Behind a servo motor's stator, this 26 mm thick shield carries the rear bearing and a holding brake. Measured from its front joint face, the 20 x 47 x 14 bearing lies from 2 to 16 mm, takes 330 N radially, and floats against a spring washer 2.2 mm high. A wiring board with a 65 mm hole surrounds the bearing, and its socket reaches back to 16 mm. The brake, 96 mm across, sits at 22 mm on three M4 screws on an 87 mm circle and reacts 10 N m; its 31 mm hub, already on the shaft, must pass through. The frame in front and the housing behind are 130 mm square, with corners notched for the motor's mounting bolts. Both have 120 mm registers with an O-ring recess 2.1 mm wide round the mouth, and cooling grooves 4 mm wide run along the frame's sides, the outermost 27.5 mm from the middle. M5 screws run through at (58.5, 35.5) from the axis, its quarter turns, and (-60, 37) and opposite. A 13.8 x 5.4 mm keyed plug enters through the roof at x = -4, 12.2 mm back. Beside it, at x = 8.5 and 10.5 mm back, an M4 screw holds the earth lead. A 36 mm square pedestal for the power receptacle, with a gasket under it, covers both and the seam to the frame; two of its M3 screws enter the roof at x = ±13.5, 20.5 mm back. IP65; 10,000 a year.

Two spigots, a bearing hub and many pockets make this a die casting in A380, with 0.5 mm of stock on the turned faces.

The bearing hub stands forward inside the board's 65 mm hole, so bearing and board share the same length. Its bore runs from 2 to 18.2 mm, which holds the bearing and the washer. A web with four ribs, 4 mm thick under the brake and 3.5 mm outside its register, joins it to the rim; no rib stands behind the socket.

The brake locates in a 96.15 mm register, 2 mm deep. At R43.5 its 10 N m puts only 77 N on each M4 screw. The 34 mm centre hole passes the 31 mm hub with 1.5 mm a side.

Both spigots are turned to 119.96. The lobes are cored from both joint faces, and the neighbours close these pockets. The roof is milled flat, with a 15.6 x 8.4 mm window for the plug.

The model, in build123d:

```python
"""End shield.

z runs back from the front joint face; seen from behind, x points right and y up. A size that ends in _AT
is measured from the motor's mounting face, which lies SHIELD_AT ahead of that joint face.
"""

import math
from functools import cache
from build123d import *

SIDE = 130
HALF = SIDE / 2
NOTCH, NOTCH_WEB = 42, 8  # the corner notches clear the mounting bolts
EDGE_R, NOTCH_R = 2, 3
SHIELD_AT = 76
HOUSING_AT = 102
DRAFT, CORE_DRAFT = 0.8, 2  # outside and inside of the die castings
STOCK = 0.5  # on cast faces that are machined
CAST_EDGE, CAST_FILLET = 0.6, 1.5
REGISTER = 120
SPIGOT, SPIGOT_WALL, SPIGOT_PLAY = 3, 1.5, 0.04
GLAND_WIDTH = 2.1
LEAD_IN = 0.3
MAIN_SCREW, SHIELD_SCREW = (58.5, 35.5), (-60, 37)  # one of each pinwheel of M5 screws
TIE_HOLE = 5.6
PITCH = {3: 0.5, 4: 0.7, 5: 0.8, 6: 1.0}
WEB = 4
RIB = 3
HUB_WALL = 5
GROOVES = ((21.5, 3), (27.5, 4))
GROOVE_WIDTH = 4
PEDESTAL = 36
POWER_AT = 83
SHIELD_LENGTH = HOUSING_AT - SHIELD_AT
REAR_BEARING, REAR_BEARING_AT = (20, 47, 14), 78  # 6204
WAVE_HEIGHT = 2.2
WAVE_AT = REAR_BEARING_AT + REAR_BEARING[2]
SHIELD_WEB_AT, SHIELD_HOLE, SHIELD_BOSS, SHIELD_BOSS_AT = 94, 34, 9, 89.5  # the hole passes over the brake hub
SHIELD_POCKET_DEPTH, SHIELD_POCKET_WALL, JOINT_LAND = 21, 2.2, 2  # the frame's face shuts the pockets, with this land to its grooves and its gland
REAR_POCKET_R = 2  # behind the frame's grooves the lobes are cored from the rear joint face
WINDOW, WINDOW_R = (15.6, 8.4), 2.5  # in the roof, for the phase plug
EARTH_X, EARTH_AT, ROOF_DEPTH = 8.5, 86.5, 9  # the earth screw stands beside it on the bare roof; depth that passes the roof there
SHELL_18 = dict(flange=34.9, thick=3, holes=27, thread=28.6, pitch=25.4 / 18, height=18.2, nose=1, bore=24.6, barrel=25.4, passage=29, floor=3)  # 1 1/8-18
PLUG_TAP = 6
STACK = 38
STACK_AT = 34.5
CAP_FENCE = 9
BOARD_AT = STACK_AT + STACK + CAP_FENCE
BOARD_T = 1.6
PHASE_X = -4
PHASE_AT = BOARD_AT + BOARD_T + 5.1
BRAKE_AT = 98
BRAKE_D = 96
BRAKE_REGISTER, BRAKE_RECESS = BRAKE_D + 0.15, 1.5
BRAKE_PCD = 87
UP = (Align.CENTER, Align.CENTER, Align.MIN)
DOWN = (Align.CENTER, Align.CENTER, Align.MAX)


def lean(height, angle=CORE_DRAFT):
    return height * math.tan(math.radians(angle))


def turn(point, angle):
    c, s = math.cos(math.radians(angle)), math.sin(math.radians(angle))
    return (point[0] * c - point[1] * s, point[0] * s + point[1] * c, *point[2:])


def around(point, count, start=0):
    return [turn(point, start + 360 * k / count) for k in range(count)]


MAIN_HOLES, SHIELD_HOLES = around(MAIN_SCREW, 4), around(SHIELD_SCREW, 2)
BRAKE_HOLES = around((BRAKE_PCD / 2, 0), 3)


def plug_holes(shell, x=0, y=0):
    return [(x + u, y + v) for u, v in around((shell["holes"] / 2, shell["holes"] / 2), 4)]


def outline(points, plane=Plane.XY):
    """A face through corners (u, v) or (u, v, radius)."""
    clockwise = sum(a[0] * b[1] - a[1] * b[0] for a, b in zip(points, points[1:] + points[:1])) < 0
    with BuildSketch(plane) as sketch:
        Polygon(*[p[:2] for p in (points[::-1] if clockwise else points)], align=None)
        for radius in sorted({p[2] for p in points if len(p) == 3}):
            fillet([v for v in sketch.vertices() if any(math.dist((v.X, v.Y), p[:2]) < 1e-4 for p in points if p[2:] == (radius,))], radius)
    return sketch.sketch


def section(points):
    """Half the section of a round piece, through corners (r, z)."""
    return outline(points, Plane.XZ)


def roof(height):
    """The level plane at that height over the axis; (u, v) is (x, -z)."""
    return Plane((0, height, 0), x_dir=(1, 0, 0), z_dir=(0, 1, 0))


def on_roof(height, places):
    return [roof(height).location * Location((x, -z)) for x, z in places]


def body_corners():
    quarter = [(HALF, NOTCH, EDGE_R), (NOTCH + NOTCH_WEB, NOTCH, NOTCH_R), (NOTCH, NOTCH + NOTCH_WEB, NOTCH_R), (NOTCH, HALF, EDGE_R)]
    return [turn(p, angle) for angle in range(0, 360, 90) for p in quarter]


def drill_depth(thread, depth):
    return depth + 1.5 * PITCH[thread]


@cache
def tapped_hole(thread, depth):
    """A blind thread, its core hole and the 140 degree drill point, from z = 0 downward."""
    core, bottom = (thread - PITCH[thread]) / 2, -drill_depth(thread, depth)
    with BuildPart() as hole:
        revolve(section([(0, 0), (thread / 2, 0), (thread / 2, -depth), (core, -depth), (core, bottom), (0, bottom - lean(core, 20))]), Axis.Z)
    return hole.part


def spigot_cut(register, face, way):
    """What the lathe takes from a joint face, round a spigot that points along way."""
    r, end = (register - SPIGOT_PLAY) / 2, face + way * SPIGOT
    inside, beyond = register / 2 - SPIGOT_WALL - 1, end + way
    return section([(SIDE, face), (r, face), (r, end - way * LEAD_IN), (r - LEAD_IN, end), (inside, end), (inside, beyond), (SIDE, beyond)])


def cast_spigot(diameter, face, height):
    """Section of a spigot as cast, with its stock and a fillet at the root; it points down where height is negative."""
    way = math.copysign(1, height)
    r, root, end = diameter / 2 + STOCK, face + way * STOCK, face + height + way * STOCK
    return section([(0, face), (r + 1, face), (r + 1, root), (r + 0.1, root, CAST_EDGE), (r, end), (0, end)])


def floor_edges(builder, z):
    """Where walls, ribs and bosses meet the floor at that level."""
    return builder.faces().filter_by(Plane.XY).filter_by_position(Axis.Z, z - 0.01, z + 0.01).edges()


def pedestal_holes(start, end):
    """The pedestal's screws that fall between two stations, measured from the first."""
    return [(x, s - start) for x, s in plug_holes(SHELL_18, 0, POWER_AT) if start < s < end]


def shield_pockets():
    """They core out the eight lobes from the front joint face, outside the O-ring and beyond the frame's last groove."""
    x, land = HALF - SHIELD_POCKET_WALL, REGISTER / 2 + GLAND_WIDTH + JOINT_LAND
    low, high = GROOVES[-1][0] + GROOVE_WIDTH / 2 + JOINT_LAND, NOTCH - SHIELD_POCKET_WALL
    corners = [(x, low), (x, high), *[(math.sqrt(land**2 - y**2), y) for y in (high, low)]]
    with BuildPart() as pockets:
        for angle in range(0, 360, 90):
            extrude(outline([turn((*p, CAST_FILLET), angle) for p in corners], Plane.XY.offset(-STOCK)), SHIELD_POCKET_DEPTH + STOCK, taper=1.5)
        fillet(floor_edges(pockets, SHIELD_POCKET_DEPTH), CAST_EDGE)
        mirror(about=Plane.XZ)
    return pockets.part


def shield_rear_pockets():
    """They lie behind the frame's grooves, with a floor toward them; the brake housing shuts them."""
    x, land = HALF - SHIELD_POCKET_WALL, REGISTER / 2 + GLAND_WIDTH + JOINT_LAND
    y, mouth = GROOVES[-1][0] + GROOVE_WIDTH / 2 + JOINT_LAND - SHIELD_POCKET_WALL, Plane.XY.offset(SHIELD_LENGTH + STOCK)
    corners = [(x, y), (math.sqrt(land**2 - y**2), y), (x, math.sqrt(land**2 - x**2))]
    with BuildPart() as pockets:
        for angle in range(0, 360, 90):
            pocket = extrude(outline([turn((*p, REAR_POCKET_R), angle) for p in corners], mouth), -SHIELD_POCKET_DEPTH - STOCK, mode=Mode.PRIVATE)
            add(pocket.solid().draft(pocket.faces().filter_by(Plane.XY, reverse=True), mouth, -1))
        fillet(floor_edges(pockets, SHIELD_LENGTH - SHIELD_POCKET_DEPTH), CAST_EDGE)
        mirror(about=Plane.XZ)
    return pockets.part


@cache
def cast_end_shield():
    front, rear = -SPIGOT - STOCK, SHIELD_LENGTH + SPIGOT + STOCK
    web, pad, hub_end, floor = SHIELD_WEB_AT - SHIELD_AT, BRAKE_AT - SHIELD_AT + STOCK, REAR_BEARING_AT - SHIELD_AT - STOCK, WAVE_AT + WAVE_HEIGHT - SHIELD_AT - STOCK
    wall, seat, hub, boss = REGISTER / 2 - SPIGOT_WALL, REAR_BEARING[1] / 2 - STOCK, REAR_BEARING[1] / 2 + HUB_WALL - 1, SHIELD_BOSS_AT - SHIELD_AT
    length, brake = SHIELD_LENGTH + 2 * STOCK, BRAKE_D / 2 - STOCK
    with BuildPart() as shield:
        extrude(outline(body_corners(), Plane.XY.offset(-STOCK)), length, taper=DRAFT)
        with BuildSketch(Plane.XY.offset(-STOCK)):  # pad for the pedestal
            with Locations((0, HALF + STOCK + 0.1)):
                Rectangle(PEDESTAL + 1, WEB, align=(Align.CENTER, Align.MAX))
        extrude(amount=length, taper=DRAFT)
        revolve(cast_spigot(REGISTER, 0, -SPIGOT), Axis.Z)
        revolve(cast_spigot(REGISTER, SHIELD_LENGTH, SPIGOT), Axis.Z)
        # the room for the connection board, and the brake's side with its register
        revolve(section([(0, front), (wall, front), (wall - lean(web - front, 1.2), web), (0, web)]), Axis.Z, mode=Mode.SUBTRACT)
        revolve(section([(0, pad), (brake - 0.1, pad, CAST_EDGE), (brake, pad + BRAKE_RECESS), (brake + RIB, pad + BRAKE_RECESS), (brake + RIB + 0.3, pad - 1, CAST_EDGE),
                         (wall - lean(rear - pad), pad - 1, CAST_EDGE), (wall, rear), (0, rear)]), Axis.Z, mode=Mode.SUBTRACT)
        # bearing hub, ribs, and bosses for the brake
        with Locations((0, 0, web)):
            Cone(hub, hub + lean(web - hub_end), web - hub_end, align=DOWN)
            with Locations(*BRAKE_HOLES):
                Cone(SHIELD_BOSS / 2, SHIELD_BOSS / 2 + lean(web - boss), web - boss, align=DOWN)
        with BuildSketch(Plane.XY.offset(web - WEB)):
            with PolarLocations((hub + wall) / 2, 4, 180, 240):  # none behind the phase socket
                Rectangle(wall - hub + 2, RIB)
        extrude(amount=WEB, taper=-CORE_DRAFT)
        fillet(floor_edges(shield, web), CAST_EDGE)
        revolve(section([(0, hub_end), (seat, hub_end), (seat - 0.3, floor, CAST_EDGE), (0, floor)]), Axis.Z, mode=Mode.SUBTRACT)
        with Locations(*[(x, y, -STOCK) for x, y in MAIN_HOLES + SHIELD_HOLES]):
            Cone(TIE_HOLE / 2 + lean(length, 1), TIE_HOLE / 2, length, align=UP, mode=Mode.SUBTRACT)
        add([shield_pockets(), shield_rear_pockets()], mode=Mode.SUBTRACT)
    return shield.part


hub_end, floor, pad = REAR_BEARING_AT - SHIELD_AT, WAVE_AT + WAVE_HEIGHT - SHIELD_AT, BRAKE_AT - SHIELD_AT
seat, register, hole = REAR_BEARING[1] / 2, BRAKE_REGISTER / 2, SHIELD_HOLE / 2
with BuildPart() as shield:
    add(cast_end_shield())
    revolve(spigot_cut(REGISTER, 0, -1), Axis.Z, mode=Mode.SUBTRACT)
    revolve(spigot_cut(REGISTER, SHIELD_LENGTH, 1), Axis.Z, mode=Mode.SUBTRACT)
    # bearing seat, and the brake's register and face
    revolve(section([(0, 0), (seat + 6, 0), (seat + 6, hub_end), (seat + 0.5, hub_end), (seat, hub_end + 0.5), (seat, floor), (hole, floor), (hole, pad),
                     (register, pad), (register, SHIELD_LENGTH), (0, SHIELD_LENGTH)]), Axis.Z, mode=Mode.SUBTRACT)
    with Locations(*BRAKE_HOLES):
        Hole(4 / 2)  # M4
    with Locations(roof(HALF)):
        Box(SIDE, SIDE, 2, align=UP, mode=Mode.SUBTRACT)
    with BuildSketch(roof(HALF)):
        with Locations((PHASE_X, SHIELD_AT - PHASE_AT)):
            RectangleRounded(*WINDOW, WINDOW_R)
    extrude(amount=-ROOF_DEPTH, mode=Mode.SUBTRACT)
    with Locations(*on_roof(HALF, [(EARTH_X, EARTH_AT - SHIELD_AT)])):
        Hole(4 / 2, ROOF_DEPTH)  # M4
    with Locations(*on_roof(HALF, pedestal_holes(SHIELD_AT, HOUSING_AT))):
        add(tapped_hole(3, PLUG_TAP), mode=Mode.SUBTRACT)

result = shield.part
```
